A classroom robot arm grips with two of these, 400 a year in all, and each must carry a bought rubber pad, 18 mm across and 2 mm thick. The metal carrier behind it has a flat face 16.4 mm wide, 3 mm outside the line through its two pins and sloping 40 degrees to the gripping plane, with M3 threads 3.8 and 14.8 mm back from the front pin and 5 mm to each side of the middle, for screws with 5.7 mm heads. When the gripper shuts, the front pin stands 3.6 mm from the plane where the pads meet, the pad's centre belongs 25.5 mm ahead of that pin, and a stalled gripper may press with 17 N anywhere, even at the tip.

The finger is a bent strip: a heel on the carrier's sloping face and a blade parallel to the gripping plane. PETG is tough enough for pupils. It prints solid and on edge, so that the layers run along the blade and bending doesn't pull them apart.

The strip is 24 mm wide and 3.5 mm thick, and ends 37 mm ahead of the pin. With 17 N at the tip, the weakest section, across the front screw holes 38 mm back, sees 17 x 38 / (17.2 x 12.25 / 6) = 18 MPa even without a rib.

A rib stiffens the bend from behind. It is 4 mm wide because the screw heads leave 10 - 5.7 = 4.3 mm between them. With the finger on edge, the rib hangs 10 mm above the bed and needs support; its underside must be trimmed clean, because each head has only 0.15 mm beside it.

The pad sits in an 18.4 mm recess, 0.6 mm deep, which stops it creeping sideways. The blade's face lies 2.2 mm inside the pin, so the pad's face comes to 2.2 - 0.6 + 2 = 3.6 mm, where the two pads meet. Cross grooves, 0.5 mm deep, roughen the gripping face.

The model, in CadQuery:

```python
"""Finger."""

import math
import cadquery as cq

M3_CLEAR = 3.4
CARRIER_L = 21
HEEL_ANGLE = 40
ALONG_HEEL = cq.Vector(math.cos(math.radians(HEEL_ANGLE)), -math.sin(math.radians(HEEL_ANGLE)), 0)
OFF_HEEL = cq.Vector(-ALONG_HEEL.y, ALONG_HEEL.x, 0)
CARRIER_T = 6
FINGER_SCREWS = [(s - CARRIER_L, z) for s in (6.2, 17.2) for z in (-5, 5)]
FINGER_T, FINGER_W, FINGER_FACE, FINGER_L, FINGER_CORNER, FINGER_KNEE, FINGER_EDGE = 3.5, 24, -2.2, 37, 4, 4, 1
RIB_T, RIB_FROM, RIB_TO, SERRATION, SERRATION_DEEP = 4, -11, 35, 2, 0.5
PAD_D = 18
PAD_X = 25.5


def bores(plane, points, d, depth):
    """Flat-ended holes, from the plane inward."""
    return cq.Workplane(plane).pushPoints(points).circle(d / 2).extrude(-depth)


def corners_near(body, *points):
    return body.newObject([body.edges(cq.selectors.NearestToPointSelector(p.toTuple())).val() for p in points])


def finger_plan(thick):
    """From the carrier's front pin: the heel lies on the carrier, the blade runs along x."""
    def face(t):
        heel, y = OFF_HEEL * (CARRIER_T / 2 + t), FINGER_FACE + t
        return [
            heel - ALONG_HEEL * (CARRIER_L + 0.5),
            heel + ALONG_HEEL * ((y - heel.y) / ALONG_HEEL.y),
            cq.Vector(FINGER_L, y, 0),
        ]
    return face(0) + face(thick)[::-1]


def finger_rib():
    start = OFF_HEEL * (CARRIER_T / 2 + FINGER_T) + ALONG_HEEL * RIB_FROM
    end = cq.Vector(RIB_TO, FINGER_FACE + FINGER_T, 0)
    ridge = cq.Plane(origin=start, xDir=(0, 0, 1), normal=end - start)
    inner = finger_plan(FINGER_T / 2)[3:]
    above = cq.Workplane("XY").polyline([*inner, cq.Vector(FINGER_L, 30, 0)]).close().extrude(RIB_T, both=True)
    return (
        cq.Workplane(ridge)
        .center(0, 7)
        .slot2D(14, RIB_T, 90)
        .extrude((end - start).Length)
        .intersect(above)
    )


plan = finger_plan(FINGER_T)
heel = cq.Plane(origin=OFF_HEEL * (CARRIER_T / 2), xDir=ALONG_HEEL, normal=OFF_HEEL * -1)

finger = cq.Workplane("XY").polyline(plan).close().extrude(FINGER_W / 2, both=True)
finger = corners_near(finger, plan[4]).fillet(FINGER_KNEE)
finger = corners_near(finger, *(plan[k] for k in (0, 2, 3, 5))).fillet(FINGER_EDGE)

for end, outward in ((plan[0], ALONG_HEEL * -1), (plan[2], cq.Vector(1, 0, 0))):
    across = cq.Plane(origin=end, xDir=outward, normal=cq.Vector(-outward.y, outward.x, 0))
    finger = finger.cut(
        cq.Workplane(across)
        .pushPoints([(0, FINGER_W / 2), (0, -FINGER_W / 2)])
        .polygon(4, 2 * FINGER_CORNER)
        .extrude(FINGER_T + 1, both=True)
    )

finger = finger.union(finger_rib())

serrations = (
    cq.Workplane("XY")
    .pushPoints([(x, FINGER_FACE) for x in range(10, FINGER_L - 1, SERRATION)])
    .polygon(4, 2 * SERRATION_DEEP)
    .extrude(FINGER_W, both=True)
)
pad_side = cq.Plane.named("XZ", (0, FINGER_FACE, 0))

result = (
    finger
    .cut(serrations)
    .cut(bores(pad_side, [(PAD_X, 0)], PAD_D + 0.4, SERRATION_DEEP + 0.1))
    .cut(bores(heel, FINGER_SCREWS, M3_CLEAR, FINGER_T + 1))
)
```
